One of three jaws that grip the drill bit in a keyless chuck. It slides in a slanted bore while a nut, fixed along the chuck's axis, drives it by a conical thread. Datum: the point where the bore's axis crosses the chuck's axis; distances run rearward along the chuck's axis.

- Bore: 6 mm, leaning 16°.
- Shanks: 0.8 to 10 mm; 17 mm of axial stroke. Closed, the jaw reaches the datum.
- Nut thread: right-hand, 1.5 mm lead, 60° form, from 29.0 to 33.6. Ridge crests at radius 9.9 in front and 11.2 behind; roots 0.85 further out. With the jaw closed, one ridge is centred at 29.9.
- The nut's front has a countersink, 30° from square, rim radius 11.3 at 28.2. It must stop the opening jaw.
- Room when open: radius 19.2, and 58.5 rearward.
- Loads: 1.45 kN axial from the nut, 4.3 kN on the shank.
- 200,000 a year of this jaw.

A narrow gripping edge and sliding thread flanks call for hardness, so the jaw is 100Cr6 rod, milled, hardened and centreless ground to 5.95 mm. That leaves 0.05 mm of play in the bore.

The land lies 0.3 mm from the chuck's axis when closed, so the three jaws close to 0.6 mm. It is about 1 mm wide. Facets at 120° on both sides meet those of the other jaws and protect it.

Stroke plus thread length is 17 + 4.6 = 21.6 mm, or 14.4 leads, so there are 15 grooves. They are 1.05 mm deep and the nut's ridges enter by 0.7 mm. Their 9.5 mm arc is tighter than the ridges, so contact falls in the middle and not on the edges.

The tooth crests are sunk 0.8 mm under the rod's back. That leaves a shoulder ahead of them, cut at 30° to land flat on the countersink. The 41 mm rod keeps a full-round tail, which supports it in the grinder.

The part in FreeCAD (millimetres):

```python
"""Jaw A. About its own axis, with the tip at the origin and the teeth toward +X.

APEX_Z, NUT_TOP and all pairs (r, z) are the chuck's: z runs forward along its axis from the body's rear face,
which lies 61.2 mm behind the brief's datum.
"""

from math import atan, cos, degrees, pi, radians, tan
import FreeCAD as App
import Part
from FreeCAD import Vector

LEAN = 16
APEX_Z = 61.2  # where the three jaws' axes meet
JAW_ANGLES = (0, 120, 240)
JAW_BORE = 6
JAW_D = JAW_BORE - 0.05
JAW_L = 41  # behind the last groove the tail stays full round, and carries the jaw in the centreless grinder
JAW_CHAMFER = 0.6
LAND_R = 0.3  # the lands close to 0.6 mm, so that 0.8 is still gripped
SLOPE = tan(radians(LEAN))
LEAD, FLANK = 1.5, 30
STROKE = 17  # opens the lands to 10.35 mm, or 10.15 with all play taken up
RECESS = 0.8  # the crests lie this far under the jaw's back, which leaves a shoulder ahead of them: the opening stop
TEETH, TOOTH_DEPTH, TOOTH_ARC, FIRST_TOOTH = 15, 1.05, 9.5, 0.12
LEAD_ANGLE = degrees(atan(LEAD / (2 * pi * (TOOTH_ARC + 1))))
FLANK_SLOPE = tan(radians(FLANK))
NUT_TOP = 33
STOP_RIM = 0.15  # the countersink on which the jaws' shoulders land reaches this far beyond their backs
EDGE = 0.3
JAW_PLACE = App.Placement(Vector(0, 0, APEX_Z), App.Rotation(Vector(0, 1, 0), -LEAN))


def back_r(z):
    """Radius of the cone that the jaws' backs lie on."""
    return (APEX_Z - z) * SLOPE + JAW_D / 2 / cos(radians(LEAN))


def stop_cone(depth):
    """(r, z) on the nut's countersink, at a depth under the jaws' backs."""
    z = NUT_TOP - (depth + STOP_RIM) * FLANK_SLOPE / (1 + SLOPE * FLANK_SLOPE)
    return back_r(z) - depth, z


def tooth_root(leads):
    """(r, z) of a groove so many leads behind the one whose front flank is the jaws' shoulder."""
    z = stop_cone(RECESS + TOOTH_DEPTH)[1] + STROKE - leads * LEAD
    return back_r(z) - RECESS - TOOTH_DEPTH, z


def tooth_roots(k):
    """The grooves of jaw k, from tip to tail; each jaw is a third of a lead ahead of the last."""
    return [tooth_root(FIRST_TOOTH + (JAW_ANGLES[-1] - JAW_ANGLES[k]) / 360 + i) for i in range(TEETH)]


def polygon_face(points):
    """Flat face inside a closed polygon."""
    return Part.Face(Part.makePolygon(points + points[:1]))


k = 0

chuck, (stop_r, stop_z), deep = JAW_PLACE.inverse(), tooth_root(0), 2 * RECESS + TOOTH_DEPTH
first, last = (chuck.multVec(Vector(r, 0, z)).z for r, z in (tooth_root(0), tooth_roots(k)[-1]))
crest, arc = JAW_D / 2 - RECESS * cos(radians(LEAN)), (TOOTH_ARC + TOOTH_DEPTH) / cos(radians(LEAN))
cutter = polygon_face(
    [Vector(TOOTH_ARC, 0, 0)]
    + [Vector(TOOTH_ARC + deep, 0, side * deep * FLANK_SLOPE) for side in (-1, 1)]
).revolve(Vector(0, 0, 0), Vector(0, 0, 1), 50)
cutter.Placement = App.Placement(Vector(-TOOTH_ARC, 0, 0), App.Rotation(Vector(0, 0, 1), -25))


def cutter_at(r, z, angle=0):
    """The cutter with its tip at (r, z), tilted by the lead angle."""
    tool = cutter.copy()
    tool.Placement = chuck * App.Placement(Vector(r, 0, z), App.Rotation(Vector(1, 0, 0), angle)) * cutter.Placement
    return tool


# two facets at 120 degrees and the gripping land
facets = polygon_face(
    [Vector(r, side * r * tan(radians(60)), 0) for r, side in ((LAND_R, 1), (LAND_R, -1), (16, -1), (16, 1))]
).extrude(Vector(0, 0, APEX_Z + 2))
facets.Placement = chuck

# the crests, from the shoulder to the last groove
crests = (
    Part.makeCylinder(JAW_D, first - last, Vector(0, 0, last))
    .cut(Part.makeCylinder(arc, first - last, Vector(crest - arc, 0, last)))
    .removeSplitter()
)

jaw = polygon_face([
    Vector(0, 0, 0),
    Vector(JAW_D / 2 - JAW_CHAMFER, 0, 0),
    Vector(JAW_D / 2, 0, -JAW_CHAMFER),
    Vector(JAW_D / 2, 0, -JAW_L + EDGE),
    Vector(JAW_D / 2 - EDGE, 0, -JAW_L),
    Vector(0, 0, -JAW_L),
]).revolve(Vector(0, 0, 0), Vector(0, 0, 1), 360)
jaw = jaw.common(facets)
jaw = jaw.cut(cutter_at(stop_r, stop_z))  # the shoulder, alike on all three jaws
jaw = jaw.cut(crests)
for r, z in tooth_roots(k):
    jaw = jaw.cut(cutter_at(r, z, LEAD_ANGLE))

result = jaw.removeSplitter()
Part.show(result)
```
